- Fixed, internally toothed ring of an 80:1 harmonic reducer; 6,000 a year.
- Datum: the face that lies on the inner bearing ring, z = 0, front positive.
- Inner bearing ring: centring bore 67 mm, 4 mm deep. On a 77 mm circle it has four M3 threads from 0° and sixteen M4 threads from 11.25°. M3 x 12 screws hold this ring; the customer's M4 screws pass through it.
- O-ring, 68 x 1 mm, seals the joint at z = 0.
- Flexspline inside: 160 teeth, module 0.4 mm, 20°, root 62.5 mm, tip 64 mm, mouth at z = 10. Two lobes lift it 0.38 mm at z = 5 and 0.46 mm at the mouth.
- Customer's flange: lies on the front, 85 mm h7 pilot.
- Torque 139 N m at peak; lost motion under 30 arcseconds.
- Greased. What the shop has hardened it can cut only by grinding.

Two teeth more than the flexspline give 162. I want no heat treatment after they are cut, so the blank is 42CrMo4 tube bought already toughened. It is turned and drilled, then broached, which at 6,000 a year pays for the tool. Pilot and spigot are ground from the finished teeth, so all three share one centre.

The tips stand at 63.7 mm, 0.22 mm clear of the lifted flexspline's root at z = 5. The roots at 65.1 mm leave 0.17 mm there and still 0.09 mm at the mouth, where the lift is greatest. Each flank is eased by 0.04 mm at the tip so that teeth enter without a knock.

The spigot is 2 mm long with 0.01 mm of play, and its 65.2 mm bore lets the broach run clear. Counterbores 3.3 mm deep sink the M3 heads below the customer's flange. The O-ring groove is 0.8 mm deep and squeezes the cord by a fifth. The finished ring is blackened.

The part in CadQuery (millimetres):

```python
"""Circular spline. z = 0 is the face that lies on the inner ring."""

from math import cos, degrees, radians, sin, tan
import cadquery as cq

EDGE = 0.5  # lead-in chamfer
SMALL_EDGE = 0.3
FINE_EDGE = 0.2  # also at the mouths of holes
M4_CLEAR = 4.5  # ISO 273 medium
M3_CLEAR = 3.4
SPLINE_CIRCLE_D = 77  # the user's sixteen M4 bolts, size 25 pattern
SPLINE_BOLTS = 16
SCREWS = 4  # M3, from the front, each midway between two M4 bolts
# Angles in the assembled reducer at rest, seen from the front; here they only set the phase of the teeth
BRIM_CLOCK = 88.5  # a tooth of the flexspline
SPLINE_CLOCK = 80  # this ring's first M3 hole, which the program has at 0 degrees
CAM_CLOCK = -71  # short axis of the cam that lifts the flexspline; its lobes lie square to it
FLEX_TEETH = 160
RING_TEETH = 162
PRESSURE_ANGLE = 20
RING_TIP_D = 63.7
RING_ROOT_D = 65.1
RING_GAP = 0.833  # between two flanks at the tip circle; leaves 25 arcseconds of backlash at z = 5, with splines and cam paired by size
RING_EASE = 0.04  # off each flank at the tip, so that the teeth enter without a knock
RING_EASE_HEIGHT = 0.2
PILOT_PLAY = 0.01  # on diameter, off the male part; both parts are ground and paired by size
CORD = 1  # O-rings
CORD_GROOVE_WIDTH = 1.5
CORD_GROOVE_DEPTH = 0.8  # squeezes the cord by a fifth
SPLINE_RING_BORE = 68
SPLINE_D = 85  # pilot, h7
SPLINE_WIDTH = 10
SPIGOT_D = 67  # centres it in the inner ring
SPIGOT_LENGTH = 2
SPIGOT_BORE = 65.2  # clears the broach
BLANK_BORE = 63.5  # before the teeth are broached
SINK_D = 6.4
SINK_DEPTH = 3.3
LOBE_CLOCK = CAM_CLOCK + 90
RING_PHASE = LOBE_CLOCK - SPLINE_CLOCK - (LOBE_CLOCK - BRIM_CLOCK) * FLEX_TEETH / RING_TEETH  # tooth meets gap at the lobes


def polar(radius, angle):
    return radius * cos(radians(angle)), radius * sin(radians(angle))


def pattern(diameter, count, between=False):
    """Centres on a bolt circle: from 0 degrees, or half a step on."""
    return [polar(diameter / 2, 360 * (k + between / 2) / count) for k in range(count)]


SPLINE_HOLES = pattern(SPLINE_CIRCLE_D, SPLINE_BOLTS, between=True)
FRONT_SCREW_HOLES = pattern(SPLINE_CIRCLE_D, SCREWS)


def turned(points):
    """A half section in (radius, z), revolved about the z axis."""
    return cq.Workplane("XZ").polyline(points).close().revolve(360, (0, 0), (0, 1))


def cord_groove(ring_bore, z):
    """An O-ring groove in a rear face at z."""
    inner = (ring_bore + CORD - CORD_GROOVE_WIDTH) / 2
    outer = inner + CORD_GROOVE_WIDTH
    return turned([(inner, z), (outer, z), (outer, z + CORD_GROOVE_DEPTH), (inner, z + CORD_GROOVE_DEPTH)])


def ring_teeth():
    """The outline of the circular spline's inner teeth."""
    tip, root, slope = RING_TIP_D / 2, RING_ROOT_D / 2, tan(radians(PRESSURE_ANGLE))
    flank = [(tip, RING_GAP / 2 + RING_EASE), (tip + RING_EASE_HEIGHT, RING_GAP / 2 - RING_EASE_HEIGHT * slope), (root, RING_GAP / 2 - (root - tip) * slope)]
    corners = [(r, -across) for r, across in flank] + flank[::-1]
    return [polar(r, RING_PHASE + 360 * k / RING_TEETH + degrees(across / r)) for k in range(RING_TEETH) for r, across in corners]


outer, width, spigot = SPLINE_D / 2, SPLINE_WIDTH, (SPIGOT_D - PILOT_PLAY) / 2
bore, relief = BLANK_BORE / 2, SPIGOT_BORE / 2
blank = turned([
    (relief, -SPIGOT_LENGTH),
    (spigot - SMALL_EDGE, -SPIGOT_LENGTH), (spigot, -SPIGOT_LENGTH + SMALL_EDGE),
    (spigot, 0),
    (outer - SMALL_EDGE, 0), (outer, SMALL_EDGE),
    (outer, width - SMALL_EDGE), (outer - SMALL_EDGE, width),
    (bore + EDGE, width), (bore, width - EDGE),
    (bore, 0),
    (relief, bore - relief),
])
groove = cord_groove(SPLINE_RING_BORE, 0)
teeth = cq.Workplane("XY").polyline(ring_teeth()).close().extrude(width, both=True)

result = (
    blank.cut(groove)
    .faces(">Z").workplane(origin=(0, 0, width))
    .pushPoints(SPLINE_HOLES)
    .cskHole(M4_CLEAR, M4_CLEAR + 2 * FINE_EDGE, 90)
    .faces(">Z").workplane(origin=(0, 0, width))
    .pushPoints(FRONT_SCREW_HOLES)
    .cboreHole(M3_CLEAR, SINK_D, SINK_DEPTH)
    .cut(teeth)
)
```
